- Joins a landing leg to a skid on a crop spraying drone.
- Datum: the point where the two axes cross, at right angles.
- Skid: carbon tube, 18 mm outside. It runs straight through, is pushed in from its end, and stays for good.
- Leg: carbon tube, 18 mm outside and 16 mm inside. It leans 31° from upright, square to the skid. Its end stops 11 mm from the skid's axis. It must come out for repair.
- A hard landing on one skid puts about 500 N down the leg.
- The ground is 16 mm below the skid's axis.
- Mud, wet grass, spray residue.
- 480 a year.

Drilled or crushed carbon tube splits, so both tubes are held all round. I mill the tee from aluminium, bore it both ways, slit it last and anodise it.

The skid passes an 18.1 mm bore, 36 mm long, with room for adhesive. The wall round it is about 2.45 mm, so the tee stays 4.5 mm off the ground. Only between the skid and the leg's floor is it thinner, 1.95 mm at the least.

The leg stands on a floor in its own bore, and a landing doesn't rely on the clamp's grip. 500 N over the tube's 53 mm² is 9 MPa. Above the floor it is held for 23 mm in a round boss with a 1.5 mm slit. Two M3 screws, one on either side of the leg in a 10 mm wide ear, draw the slit shut, and slackening them frees the leg.

CAD program (FreeCAD, mm):

```python
"""Skid tee. Its slit boss clamps the leg; the skid is pushed through both tees of a side, and bonded."""

import math

import FreeCAD as App
import Part
from FreeCAD import Vector

UP, DOWN = (0, 0, 1), (0, 0, -1)
BOTH = (1, -1)
CLEAR = {2: 2.4, 2.5: 2.9, 3: 3.4, 4: 4.5, 5: 5.5}  # ISO 273 medium clearance holes


def outline(*corners):
    """A face through corners (x, z) or (x, z, radius)."""
    points = [Vector(c[0], 0, c[1]) for c in corners]
    bends = []
    for i, corner in enumerate(corners):
        p = points[i]
        if len(corner) == 3:
            radius = corner[2]
            u = (points[i - 1] - p).normalize()
            v = (points[(i + 1) % len(points)] - p).normalize()
            half = u.getAngle(v) / 2
            start = p + u * (radius / math.tan(half))
            middle = p + (u + v).normalize() * (radius / math.sin(half) - radius)
            end = p + v * (radius / math.tan(half))
            bends.append((start, middle, end))
        else:
            bends.append((p,))
    edges = []
    for i, bend in enumerate(bends):
        edges.append(Part.LineSegment(bends[i - 1][-1], bend[0]).toShape())
        if len(bend) == 3:
            edges.append(Part.Arc(*bend).toShape())
    return Part.Face(Part.Wire(edges))


def rod(at, way, d, length):
    return Part.makeCylinder(d / 2, length, Vector(*at), Vector(*way))


def block(x0, x1, y0, y1, z0, z1):
    return Part.makeBox(x1 - x0, y1 - y0, z1 - z0, Vector(x0, y0, z0))


def lead_in(at, way, d, size=0.5):
    """The 45 degree chamfer at the mouth of a bore."""
    return Part.makeCone(d / 2 + size, d / 2 - 0.1, size + 0.1, Vector(*at), Vector(*way))


def across(shape, width):
    """Extrudes a side view (x, z) to that width."""
    return shape.translated(Vector(0, -width / 2, 0)).extrude(Vector(0, width, 0))


LEG_D = 18
CLAMP_PLAY = 0.05
BOND_PLAY = 0.1
SLIT = 1.5
TEE_FLOOR, TEE_TOP, TEE_L, TEE_EAR, TEE_SCREWS = 11, 34, 36, 10, [(s * 14.5, 27) for s in BOTH]  # z along the leg
TEE_SIDE = [(-11.5, -11.5, 11.4), (11.5, -11.5, 11.4), (11.5, TEE_TOP), (-11.5, TEE_TOP)]
TEE_EAR_Z = 11.5

tee = across(outline(*TEE_SIDE), TEE_L)
boss = rod((0, 0, TEE_EAR_Z), UP, 23, TEE_TOP)
ears = block(-TEE_EAR / 2, TEE_EAR / 2, -TEE_L / 2, TEE_L / 2, TEE_EAR_Z, TEE_EAR_Z + TEE_TOP)
boss = boss.fuse(ears).removeSplitter()
necks = [e for e in boss.Edges if e.BoundBox.ZLength > 1 and 5 < abs(e.CenterOfMass.y) < 12]
boss = boss.makeFillet(2.1, necks)
waste = block(-15, 15, -TEE_L / 2 - 2, TEE_L / 2 + 2, TEE_EAR_Z, TEE_EAR_Z + TEE_TOP).cut(boss)
tee = tee.cut(waste).removeSplitter()
tee = tee.cut(rod((0, -TEE_L / 2, 0), (0, 1, 0), LEG_D + BOND_PLAY, TEE_L))
for s in BOTH:
    tee = tee.cut(lead_in((0, s * TEE_L / 2, 0), (0, -s, 0), LEG_D + BOND_PLAY))
tee = tee.cut(rod((0, 0, TEE_FLOOR), UP, LEG_D + CLAMP_PLAY, TEE_TOP))
tee = tee.cut(lead_in((0, 0, TEE_TOP), DOWN, LEG_D + CLAMP_PLAY))
tee = tee.cut(block(-SLIT / 2, SLIT / 2, -TEE_L, TEE_L, TEE_EAR_Z, TEE_TOP))
for y, z in TEE_SCREWS:
    tee = tee.cut(rod((0, y, z), (1, 0, 0), CLEAR[3], 12))
    tee = tee.cut(rod((0, y, z), (-1, 0, 0), 3, 12))

result = tee.removeSplitter()
Part.show(result)
```
